On this mower the blade hangs straight from the engine's vertical crankshaft, and a belt takes power off the same shaft. One piece must do both jobs; 400 a year.

All heights are measured down from the crankshaft's shoulder. The shaft is 25 mm across and ends at 67 mm, with an M10 thread in its end. An 8 × 7 × 40 mm key, 3 mm proud, is centred at 30 mm. The blade carrier's top face lies at 62.65 mm. The carrier centres itself on the shaft, and has two 9 mm holes, each 27 mm from the axis. A centre bolt pulls everything up against the shoulder.

The XPZ belt's middle runs at 12 mm. It must turn a pulley of 63 mm datum diameter at 4,290 rpm when the engine runs at 3,000.

A guard sheet at 30.5 to 32 mm is fitted afterwards from below, over this piece, through its 78 mm hole. Torque peaks at 14 N m, with shocks from stones.

The belt ratio sets the pulley: 63 × 4,290 / 3,000 gives a 90 mm datum diameter, 94 mm over the rim. It is turned in one piece with the blade's flange, so no joint between them can slip. The groove's flanks enclose 38°, which ISO 4183 asks for an SPZ groove above 80 mm datum diameter, and its datum width is 8.5 mm. At 36°, midway to the 34° of smaller pulleys, the angle would be 2° short, and the belt would bear unevenly and wear early.

From shoulder to carrier the part is 62.65 mm long. Its groove rim is 16 mm wide around the belt's line. Below it a 42 mm neck passes the guard. The flange at the bottom is 74 mm across, so the guard's 78 mm hole slips over it with 2 mm a side. At 12 mm thick it gives the two M8 threads a full grip.

C45 suits the keyway and threads. At 14 N m the key's flank sees 1,120 N / (3 × 32 mm) = 12 MPa, which leaves a wide reserve for strikes.

It starts as a sawn slug. Flange and neck are turned first, then pulley and bore in one chucking, so the groove runs true to the shaft. Broaching, tapping and zinc follow.

CAD program (CadQuery, mm):

```python
"""Blade adapter. z = 0 is the flange's lower face, on the carrier, and z rises to the crankshaft's shoulder at 62.65.
The constants that end in _Z are heights above the ground."""

from math import radians, tan
import cadquery as cq

CARRIER_T = 6.35
CHAMFER = 0.5
CRANK_D = 25
CRANK_KEY = 8
CRANK_SHOULDER_Z = 160
CARRIER_Z = 91
CARRIER_BOLT_R = 27
ADAPTER_Z = CARRIER_Z + CARRIER_T
ADAPTER_L = CRANK_SHOULDER_Z - ADAPTER_Z
ADAPTER_FLANGE_D = 74
ADAPTER_FLANGE_T = 12
ADAPTER_NECK_D = 42
BELT_Z = 148
DRIVE_DATUM_D = 90
PULLEY_W = 16
GROOVE_DATUM_W, GROOVE_ABOVE, GROOVE_BELOW, GROOVE_ANGLE = 8.5, 2, 9, 38  # SPZ to ISO 4183, above 80 datum diameter

KEYS = {5: (5, 3, 2.3), 6: (6, 3.5, 2.8), 8: (7, 4, 3.3)}


def keyway(d, width, length):
    """The broached keyway of a hub, toward +x."""
    return cq.Workplane("XY").box(d / 2 + KEYS[width][2], width, length, centered=(False, True, False))


def groove_half(datum_d, r):
    """Half the width of a V-groove at the radius r."""
    return GROOVE_DATUM_W / 2 + (r - datum_d / 2) * tan(radians(GROOVE_ANGLE / 2))


def v_groove(datum_d, z):
    """(radius, z) corners of a V-groove, rising in z."""
    rim, root = datum_d / 2 + GROOVE_ABOVE, datum_d / 2 - GROOVE_BELOW
    return [(r, z + side * groove_half(datum_d, r)) for r, side in ((rim, -1), (root, -1), (root, 1), (rim, 1))]


SIDES = (-1, 1)
CARRIER_BOLTS = [(side * CARRIER_BOLT_R, 0) for side in SIDES]

bore, flange, neck, rim, c = CRANK_D / 2, ADAPTER_FLANGE_D / 2, ADAPTER_NECK_D / 2, DRIVE_DATUM_D / 2 + GROOVE_ABOVE, CHAMFER
belt = BELT_Z - ADAPTER_Z
low, high = belt - PULLEY_W / 2, belt + PULLEY_W / 2

adapter = (
    cq.Workplane("XZ")
    .polyline([(bore + c, 0), (flange - c, 0), (flange, c), (flange, ADAPTER_FLANGE_T), (neck, ADAPTER_FLANGE_T), (neck, low), (rim, low), *v_groove(DRIVE_DATUM_D, belt),
               (rim, high - c), (rim - c, high), (neck, high), (neck, ADAPTER_L - c), (neck - c, ADAPTER_L), (bore + c, ADAPTER_L), (bore, ADAPTER_L - c), (bore, c)])
    .close()
    .revolve(360, (0, 0), (0, 1))
)

# the corner between the pulley's upper face and the neck
adapter = adapter.edges(
    cq.selectors.BoxSelector((-neck - 1, -neck - 1, high - 0.1), (neck + 1, neck + 1, high + 0.1), boundingbox=True)
).fillet(0.8)

adapter = adapter.cut(keyway(CRANK_D, CRANK_KEY, ADAPTER_L))
adapter = adapter.cut(cq.Workplane("XY").pushPoints(CARRIER_BOLTS).circle(8 / 2).extrude(ADAPTER_FLANGE_T))  # tapped M8

result = adapter
```
